- Seals the fixed barrier of a vane motor, so that air can't pass from one side of it to the other.
- Datum: the chamber's rear side wall, on the axis. The chamber is 96 mm in diameter and 35 mm wide.
- The barrier has a groove all round, 4.1 mm wide, with its floor 2.9 mm in from the chamber's walls and from the sleeve's small end. The floor runs parallel to the axis, so 2.6 mm are left at the large end.
- Three legs meet still, anodised walls. The inner one rubs on a moulded sleeve that turns 270° at up to 1,080°/s and widens from 39.7 mm at the rear wall to 40.3 at the front.
- Pressure: up to 8 bar, from either side in turn.
- Greased once, at assembly; -10 to 60 °C.
- Quantity: 1,500 a year.

Air comes from both sides and all four corners must be tight, so the seal is one closed frame, injection-moulded in TPU of 80 Shore A.

Its section is an X, 3.6 mm wide and 3.3 high in the 2.9 mm groove: 0.4 mm of squeeze, with 0.5 mm of side room to spread into. Each face has two narrow lips, one toward each pressure side, which drag less than a full-width face.

The mould parts in the valleys between the lips, 0.5 mm below their tips, so no seam touches a wall. The gate is a 3 mm pad on the flank of the outer leg, which stands still.

The inner leg is set to the sleeve's small end. Squeeze there starts near 0.4 mm and grows to about 0.7 at the large end, so it is never loose; the extra drag is accepted.

CAD program (FreeCAD, mm):

```python
"""Barrier seal. An X section: two lips on the wall and two on the groove's floor, with the mould seam in the valleys between them.

X runs along the chamber's axis to the front, and the chamber's rear side wall is at x = 25. Z points from the axis to the outer leg.
"""

import math

import FreeCAD as App
import Part
from FreeCAD import Vector

chamber_d, sleeve_d, chamber_x, chamber_w = 96, 40, 25, 35
chamber_end = chamber_x + chamber_w
chamber_mid = chamber_x + chamber_w / 2
sleeve_draft = 0.5
barrier_groove = 2.9
barrier_seal_w = 3.6
barrier_squeeze = 0.4
barrier_lip = [(0.5, -0.1), (1.4, barrier_squeeze), (barrier_seal_w / 2, barrier_squeeze), (barrier_seal_w / 2, -0.2), (1.1, -0.9)]
gate_pad = 3  # long: the barrier seal is fed here, on the flank of a leg that stands still


def tan(angle):
    return math.tan(math.radians(angle))


def sleeve_at(x):
    """The sleeve's diameter: its running face is drawn from one side core, so that no mould seam crosses it."""
    return sleeve_d + 2 * (x - chamber_mid) * tan(sleeve_draft)


def seal_frame(half, inner, outer):
    """A seal of that half section round the chamber's section between two heights, with mitred corners."""
    section = [*half, *[(-y, out) for y, out in half[::-1]]]
    loops = []
    for y, out in section:
        loops.append([
            Vector(chamber_x - out, y, inner - out),
            Vector(chamber_x - out, y, outer + out),
            Vector(chamber_end + out, y, outer + out),
            Vector(chamber_end + out, y, inner - out),
        ])
    faces = []
    for a, b in zip(loops, loops[1:] + loops[:1]):
        for i in range(4):
            j = (i + 1) % 4
            faces.append(Part.Face(Part.makePolygon([a[i], a[j], b[j], b[i], a[i]])))
    return Part.Solid(Part.Shell(faces))


barrier_seal_r = (round(sleeve_at(chamber_x) / 2, 2), chamber_d / 2)  # the inner leg and its groove are set to the sleeve's small end
barrier_seal_mid = (barrier_squeeze - barrier_groove) / 2

seal = seal_frame([*barrier_lip, *[(y, 2 * barrier_seal_mid - out) for y, out in barrier_lip[::-1]]], *barrier_seal_r)
pad_h = 2 * (barrier_lip[3][1] - barrier_seal_mid)
pad = Part.makeBox(gate_pad, barrier_seal_w / 2, pad_h,
                   Vector(chamber_mid - gate_pad / 2, 0, chamber_d / 2 + barrier_seal_mid - pad_h / 2))

result = seal.fuse(pad).removeSplitter()
Part.show(result)
```
